A servo motor has to stand off its machine so that a shaft coupling fits between them. Design the piece that joins the two, for 6,000 drives a year.

Measure from the motor's face. The motor brings a 110 h7 pilot, 6 mm high, and four M8 x 35 screws on a 145 mm circle at 45°, which reach 23 mm past the face. The machine's face is at 135 mm. It takes a 105 mm spigot, 3 mm high, and four bolts through 16 mm holes on a 135 mm circle at 45°; their nuts go on from the motor side.

The coupling turns inside and measures up to 70 mm across. Its clamp screw, at 40 mm, must be reachable from one side. Loads are 23.3 N m of torque, 686 N radially at 58 mm, and a 9.6 kg motor. Coolant splashes it.

From bar this would start as 8 kg of aluminium and end near 2.9 kg, so I cast it. The sections are too thick for pressure die casting; a gravity die in A356 suits them. It is then turned all over, so the register and the spigot run true.

Two 165 mm flanges, 25 mm thick, stand on a 105 mm tube. The motor-side thickness gives the M8 screws their full 23 mm of thread. The tube leaves 15 mm from each machine bolt's centre for the nut and a spanner. Its 76 mm bore clears the coupling by 3 mm.

A slot 52 mm wide runs from the motor face to 50 mm, past the clamp screw. It opens the tube, yet torsion there is only 3 × 23,300 / (229 × 14.5²) = 1.5 MPa. The 14.5 mm wall is more than strength needs. I accept its weight for stiffness.

Left open, the slot would let fingers reach the turning coupling, 17.5 mm inside the tube's surface, and coolant run in on it and on the motor's shaft. So a plug closes it, a separate piece that I ask of its designer. It fills the slot's 52 × 50 mm, sealed round the edge and kept outside the 76 mm bore and, over the first 7 mm from the motor's face, outside the 110 mm register, which the motor's pilot fills. On the motor's face its seal lies between 58 and 65 mm from the axis, where that face is flat. Two M4 x 12 screws hold it by ears 5 mm thick, in tapped holes 10 mm deep in the motor-side flange's back face, 33 mm to either side of the slot's centreline and 65 mm from the axis along it. The motor must not run until the plug is in.

The model, in FreeCAD:

```python
"""Spool adapter."""

import math

import FreeCAD as App
import Part
from FreeCAD import Vector

LEAD_IN = 0.5
ADAPTER_D, ADAPTER_L, ADAPTER_FLANGE_T = 165, 135, 25
TUBE_D, TUBE_FILLET, ADAPTER_BORE = 105, 1.5, 76
NOSE_D, NOSE_H, NOSE_FILLET, MOUTH_D, MOUTH_DEPTH = 105, 3, 0.8, 78, 3.5
OUTPUT_PCD, OUTPUT_HOLE = 135, 16
ACCESS_W, ACCESS_L = 52, 50
PLUG_SCREW_X, PLUG_SCREW_Y, PLUG_THREAD = -65, 33, 10
REGISTER_DEPTH = 7
PILOT_D = 110
MOUNT_PCD, MOUNT_ANGLE = 145, 45


def section(points):
    """Half a section of a round piece, as (radius, z); a third number rounds that square corner."""
    corners = [Vector(p[0], 0, p[1]) for p in points]
    edges, starts, ends = [], [], []
    for i, point in enumerate(points):
        corner = corners[i]
        start = end = middle = corner
        if len(point) == 3:
            radius = point[2]
            back = (corners[i - 1] - corner).normalize()
            ahead = (corners[(i + 1) % len(corners)] - corner).normalize()
            start, end = corner + back * radius, corner + ahead * radius
            middle = corner + (back + ahead) * (radius * (1 - math.sqrt(0.5)))
        if i:
            edges.append(Part.LineSegment(ends[-1], start).toShape())
        if len(point) == 3:
            edges.append(Part.Arc(start, middle, end).toShape())
        starts.append(start)
        ends.append(end)
    edges.append(Part.LineSegment(ends[-1], starts[0]).toShape())
    return Part.Face(Part.Wire(edges))


def adapter_section():
    rim, waist, back, nose = ADAPTER_D / 2, TUBE_D / 2, ADAPTER_L - ADAPTER_FLANGE_T, ADAPTER_L + NOSE_H
    return [(PILOT_D / 2 + LEAD_IN, 0), (rim - LEAD_IN, 0), (rim, LEAD_IN), (rim, ADAPTER_FLANGE_T), (waist, ADAPTER_FLANGE_T, TUBE_FILLET),
            (waist, back, TUBE_FILLET), (rim, back), (rim, ADAPTER_L - LEAD_IN), (rim - LEAD_IN, ADAPTER_L), (NOSE_D / 2, ADAPTER_L, NOSE_FILLET),
            (NOSE_D / 2, nose - LEAD_IN), (NOSE_D / 2 - LEAD_IN, nose), (MOUTH_D / 2, nose), (MOUTH_D / 2, nose - MOUTH_DEPTH),
            (ADAPTER_BORE / 2, nose - MOUTH_DEPTH), (ADAPTER_BORE / 2, REGISTER_DEPTH), (PILOT_D / 2, REGISTER_DEPTH), (PILOT_D / 2, LEAD_IN)]


def hole(x, y, top, diameter, depth):
    """A drilled hole, down from its top."""
    return Part.makeCylinder(diameter / 2, depth, Vector(x, y, top - depth))


adapter = section(adapter_section()).revolve(Vector(0, 0, 0), Vector(0, 0, 1), 360)

cuts = []
for i in range(4):
    angle = math.radians(MOUNT_ANGLE + i * 90)
    x, y = math.cos(angle), math.sin(angle)
    cuts.append(hole(x * MOUNT_PCD / 2, y * MOUNT_PCD / 2, ADAPTER_FLANGE_T, 8, ADAPTER_FLANGE_T))
    cuts.append(hole(x * OUTPUT_PCD / 2, y * OUTPUT_PCD / 2, ADAPTER_L, OUTPUT_HOLE, ADAPTER_FLANGE_T))

# access to the coupling's clamp screw
cuts.append(Part.makeBox(ADAPTER_D, ACCESS_W, ACCESS_L, Vector(-ADAPTER_D, -ACCESS_W / 2, 0)))

for way in (1, -1):  # M4, for the plug that closes the slot
    cuts.append(hole(PLUG_SCREW_X, way * PLUG_SCREW_Y, ADAPTER_FLANGE_T, 4, PLUG_THREAD))

result = adapter.cut(cuts)
Part.show(result)
```
